A toy robot's left hand is a half-closed fist that grips nothing but can be turned at the wrist by a child. From the forearm's end face on the wrist's axis (z up into the forearm, x toward the back of the hand, y across it), the end wall is 1.6 mm thick with a 7.3 mm hole, split so that it closes round the hand's neck; a rubber ring, 7 mm inside and 1.5 mm thick, lies behind the wall and wants a 1.1 mm gap. A guard covers the back of the hand, its cheeks 25.1 mm apart, and is bonded by two 2.44 mm pegs that enter along x at y ±5.8, z -9. The fist takes a 67 N pull along z, since the arm's joints slip until it lies in line with the pull, and a 20 N push across z at z -24, and 100,000 are made a year.

One piece serves as hand and wrist pivot, so nothing can be pulled off but the guard. A 7 mm neck ends in an 11 mm flange, which stands 1.1 mm behind the wall and squeezes the ring. A 10.5 mm pad on the other side bears on the forearm's end.

A solid fist would sink and cool slowly. I core the palm from the back of the hand, where the guard hides the opening, and leave walls of about 2 mm. A narrow slot does the same for the neck. The push then bends the neck with 20 x 24 = 480 N mm, or under 30 MPa, and the pull adds about 3 MPa on its own. ABS carries both.

Solid fingers would be 4 to 5 mm thick and about 6 mm at the knuckles, and a solid thumb 5 to 6 mm. They would sink, and take up to nine times as long to cool as a 2 mm wall, since the time grows with the square of the thickness. So they too are hollowed to walls of about 2 mm: the fingers from inside the hand, by troughs that run out at their tips, since the mould draws along x, and the thumb from the palm's pocket. Ribs of about 2 mm stay between the troughs, under the grooves, and about 1.5 mm is left at the creases across the fingers. The two ends of the knuckles' ridge keep about 3.3 mm, since a wider trough would thin the outer fingers' sides; they cool nearly three times as slowly as a 2 mm wall, and may sink a little.

Two posts stand in the palm's pocket, with 2.5 mm holes for the guard's pegs. The palm is 24.6 mm wide, so it enters between the cheeks.

Four fingers, 6.6 mm wide, are parted by grooves 0.55 mm deep. The thumb points the same way as their tips, about 10 mm above them. The gate is on the end of the neck, inside the forearm.

CAD program (CadQuery, mm):

```python
"""Left fist."""

import math
import cadquery as cq

ARM_WALL = 1.6
DRAFT = 1.2  # degrees, on outside faces and windows
BOSS_DRAFT = 0.6  # degrees
POST_D = 4.6
PEG_D = 2.5
RING_GAP = 1.1
SPIGOT_D = 7
SPIGOT_FLANGE_D = 11
PALM = [(0, -0.9, 0), (8, -1.3, 3), (11.6, -7.5, 4), (12, -21, 1), (5.5, -20, 0), (-1, -15, 4), (-8.3, -11, 3), (-8, -1.3, 3)]  # x, z, corner radius
FINGER = [(12, -19.4, 0), (12.4, -23, 3), (10.6, -29.3, 2.5), (1, -33.3, 3), (-7.6, -32.8, 1.7), (-7.8, -29, 1.7), (0.5, -28.5, 1), (7, -25.8, 1), (7.9, -19.3, 0)]
FINGER_W, PALM_W, KNUCKLE_Z, FIST_BOW = 6.6, 24.6, -19.3, 0.14
KNUCKLES, KNUCKLES_W = [(8.8, -19.7, 0.6), (13.6, -19.8, 0.8), (13.7, -23.2, 1), (11.2, -24.6, 1), (8.8, -24.4, 1.5)], 29  # the ridge across the fingers' roots
FINGER_JOINTS, JOINT_DEPTH = [(7, -30.8), (2.8, -32.5)], 0.6  # x, z of the creases across the fingers
PALM_POCKET = [(20, -2.8, 0), (-6, -3.3, 1), (-6.2, -9.6, 1), (0, -13.2, 2), (6.8, -17.6, 1), (20, -17.9, 0)]
THUMB = [(7.5, 6.2, -18.8, -5), (-8.5, 5.9, -18.5, -7.5), (-8.9, 5.5, -18.3, -8.2), (-13, 5.4, -18.2, -11.4), (-13.4, 5, -18, -12), (-17, 4.8, -17.8, -12.8), (-17.8, 3.4, -17, -13.6)]  # x, width, bottom, top
FINGER_CORE = [(-12, -20, 0), (11.4, -20.3, 0.5), (11.5, -21.8, 1), (10, -23.6, 1), (9, -27.8, 1.5), (1.3, -30.9, 2), (-12, -31.1, 0)]  # x, z, corner radius: the troughs in the fingers
FINGER_CORES_Y = [(0.9, 5.7), (7.5, 11.4)]  # the troughs' sides at the fingertips, on each side of the middle
THUMB_CORE = [(8, -9.5, 0), (-7, -9.6, 1), (-13, -14, 1), (-15.8, -14.6, 0.5), (-15.8, -16, 0.5), (8, -16.9, 0)]  # x, z, corner radius
GUARD_PEGS = [(10, 5.8, -9), (10, -5.8, -9)]
X = cq.Vector(1, 0, 0)
Z = cq.Vector(0, 0, 1)


def tan(degrees):
    return math.tan(math.radians(degrees))


def front(x, z, y):
    return cq.Vector(x, y, z)


def side(y, z, x):
    return cq.Vector(x, y, z)


def oblong(u0, u1, v0, v1, r=0):
    return [(u0, v0, r), (u1, v0, r), (u1, v1, r), (u0, v1, r)]


def mitres(points):
    """For each corner: the step that moves both its sides inward by 1, and whether it is convex."""
    flat = [cq.Vector(u, v, 0) for u, v, _ in points]
    hand = math.copysign(1, sum(a.cross(b).z for a, b in zip(flat, flat[1:] + flat[:1])))
    found = []
    for before, here, after in zip(flat[-1:] + flat[:-1], flat, flat[1:] + flat[:1]):
        a, b = (Z.cross(run.normalized()) * hand for run in (here - before, after - here))
        found.append(((a + b) * (1 / max(1 + a.dot(b), 0.3)), a.cross(b).z * hand > 0))
    return found


def shrunk(points, inset):
    """The outline moved inward."""
    return [
        (u + step.x * inset, v + step.y * inset, r and max(r - inset if convex else r + inset, 0.4))
        for (u, v, r), (step, convex) in zip(points, mitres(points))
    ]


def outline(points, view, station=0):
    """A closed wire of lines with rounded corners."""
    spots = [view(u, v, station) for u, v, _ in points]
    corners = []
    for k, (here, (_, _, r)) in enumerate(zip(spots, points)):
        if r:
            a, b = spots[k - 1] - here, spots[(k + 1) % len(spots)] - here
            half = a.getAngle(b) / 2
            cut = min(r / math.tan(half), 0.46 * a.Length, 0.46 * b.Length)
            a, b = a.normalized(), b.normalized()
            corners.append([here + a * cut, here + (a + b).normalized() * (cut * (1 - math.sin(half)) / math.cos(half)), here + b * cut])
        else:
            corners.append([here])
    edges = []
    for last, corner in zip(corners, corners[1:] + corners[:1]):
        edges.append(cq.Edge.makeLine(last[-1], corner[0]))
        if len(corner) == 3:
            edges.append(cq.Edge.makeThreePointArc(*corner))
    return cq.Wire.assembleEdges(edges)


def stack(points, view, levels):
    """A ruled loft of one outline through levels (station, inset)."""
    return cq.Solid.makeLoft([outline(shrunk(points, inset), view, station) for station, inset in levels], True)


def prism(points, view, start, end, inset=0, draft=0):
    """An extrusion that narrows from start to end by its draft."""
    if draft:
        return stack(points, view, [(start, inset), (end, inset + abs(end - start) * tan(draft))])
    return cq.Solid.extrudeLinear(outline(shrunk(points, inset), view, start), [], view(0, 0, end) - view(0, 0, start))


def wedge(points, view, reach):
    """An extrusion to both sides of a split, with draft both ways."""
    lean = reach * tan(DRAFT)
    return stack(points, view, [(-reach, lean), (0, 0), (reach, lean)])


def rod(at, way, *steps):
    """A round solid through steps (station, diameter)."""
    at = cq.Vector(at)
    across = way.cross(cq.Vector(0.6, 1, -0.6)).normalized()
    points = [(d / 2, h) for h, d in steps]
    points += [(0, points[k][1]) for k in (-1, 0) if points[k][0] > 1e-6]
    profile = cq.Wire.makePolygon([at + across * r + way * h for r, h in points], close=True)
    return cq.Solid.revolve(profile, [], 360.0, at, at + way)


def boss(at, way, d, length=45):
    """A boss from its free end toward the wall that carries it."""
    return rod(at, way, (0, d), (length, d + 2 * length * tan(BOSS_DRAFT)))


def spigot(at, way, d, flange_d, seat, flange_t=1.4):
    """A neck that runs in a wall as thick as seat, and a flange that squeezes a friction ring behind that wall."""
    top = seat + RING_GAP
    return rod(at, way, (-1, d), (top, d), (top + 0.08, flange_d), (top + flange_t, flange_d), (top + flange_t + 0.3, 0))


def socket_hole(at, way, d, depth, seat=5.5):
    """A blind hole with a lead-in: straight as deep as its seat, and drafted from there on."""
    return rod(at, way, (-0.3, d + 1.2), (0.3, d), (seat, d), (depth, d - 2 * (depth - seat) * tan(BOSS_DRAFT + 0.1)))


def fist_cores():
    """They keep the walls of the palm and the wrist even; the guard hides the palm's, and the forearm most of the wrist's."""
    palm = prism(PALM_POCKET, front, -15, 15).intersect(prism(oblong(-10.5, 10.5, -30, 10), side, 20, -8, draft=BOSS_DRAFT)).clean()
    return [palm, prism(oblong(-1.3, 1.3, -1.4, ARM_WALL + RING_GAP - 0.1, 0.5), side, 20, -2, -0.2, BOSS_DRAFT)]


def bowed(points, levels):
    """A loft across the hand through levels (station, inset); it is fullest in the middle, like a barrel."""
    wires = []
    for y, inset in levels:
        share = 1 - FIST_BOW * (y / (2 * FINGER_W)) ** 2
        wires.append(outline(shrunk([(x * share, max(z, KNUCKLE_Z + (z - KNUCKLE_Z) * share), r) for x, z, r in points], inset), front, y))
    return cq.Solid.makeLoft(wires, True)


def hand_levels(width, edge):
    levels = [(1.5, 0), (4.5, 0), (8, 0), (width / 2 - edge, 0), (width / 2 - 0.3 * edge, 0.3 * edge), (width / 2, edge)]
    return [*((-y, d) for y, d in reversed(levels)), *levels]


def finger_cores():
    """A trough inside each finger; it runs out at the tip, so that the mould can draw along x."""
    room = bowed(FINGER_CORE, hand_levels(PALM_W, 0.3))
    return [
        room.intersect(prism(oblong(way * near, way * far, -40, -10), side, -9, 13, draft=BOSS_DRAFT)).clean()
        for near, far in FINGER_CORES_Y
        for way in (1, -1)
    ]


def thumb_core():
    """A blade that draws out through the palm's pocket; its draft makes it stout at the root."""
    middle = 3.6 - PALM_W / 2
    blade = prism(oblong(middle - 1.55, middle + 1.55, -30, 0), side, 20, -17, draft=DRAFT)
    return prism(THUMB_CORE, front, middle - 3, middle + 3).intersect(blade).clean()


def make_left_fist():
    palm_pocket, wrist_pocket = fist_cores()
    posts = [boss(at, -X, POST_D) for at in GUARD_PEGS]
    grooves = [((k - 2) * FINGER_W + dy, depth) for k in range(4) for dy, depth in ((0, 0.55), (0.55, 0.05), (FINGER_W / 2, 0), (FINGER_W - 0.55, 0.05))] + [(2 * FINGER_W, 0.55)]
    thumb = [outline(oblong(3.6 - (PALM_W + w) / 2, 3.6 - (PALM_W - w) / 2, z0, z1, 1.2), side, x) for x, w, z0, z1 in THUMB]

    palm = bowed(PALM, hand_levels(PALM_W + 1, 1.2)).intersect(wedge(oblong(-PALM_W / 2, PALM_W / 2, -40, 10), side, 20)).clean()
    fingers = bowed(FINGER, grooves).intersect(wedge(oblong(0.1 - 2 * FINGER_W, 2 * FINGER_W - 0.1, -40, 10), side, 20)).clean()
    fist = cq.Workplane(obj=palm).union(fingers, clean=False)
    for x, z in FINGER_JOINTS:
        crease = [(x - 0.3, z - 1.5, 0), (x, z + JOINT_DEPTH, 0), (x + 3, z + JOINT_DEPTH + 0.1, 0), (x + 3, z - 1.5, 0)]
        fist = fist.cut(bowed(crease, hand_levels(KNUCKLES_W, 0.3)), clean=False)
    fist = (
        fist.union(bowed(KNUCKLES, hand_levels(KNUCKLES_W, 0.8)), clean=False)
        .union(cq.Solid.makeLoft(thumb, True), clean=False)
        .union(rod((0, 0, 0), -Z, (0.05, SPIGOT_D), (0.15, 10.5), (2, 10.5)), clean=False)
        .union(spigot((0, 0, 0), Z, SPIGOT_D, SPIGOT_FLANGE_D, ARM_WALL), clean=False)
    )
    sockets = [socket_hole(at, -X, PEG_D, 12) for at in GUARD_PEGS]
    for tool in [palm_pocket.cut(*posts), thumb_core().cut(*posts), *finger_cores(), wrist_pocket, *sockets]:
        fist = fist.cut(tool, clean=False)
    return fist


result = make_left_fist()
```
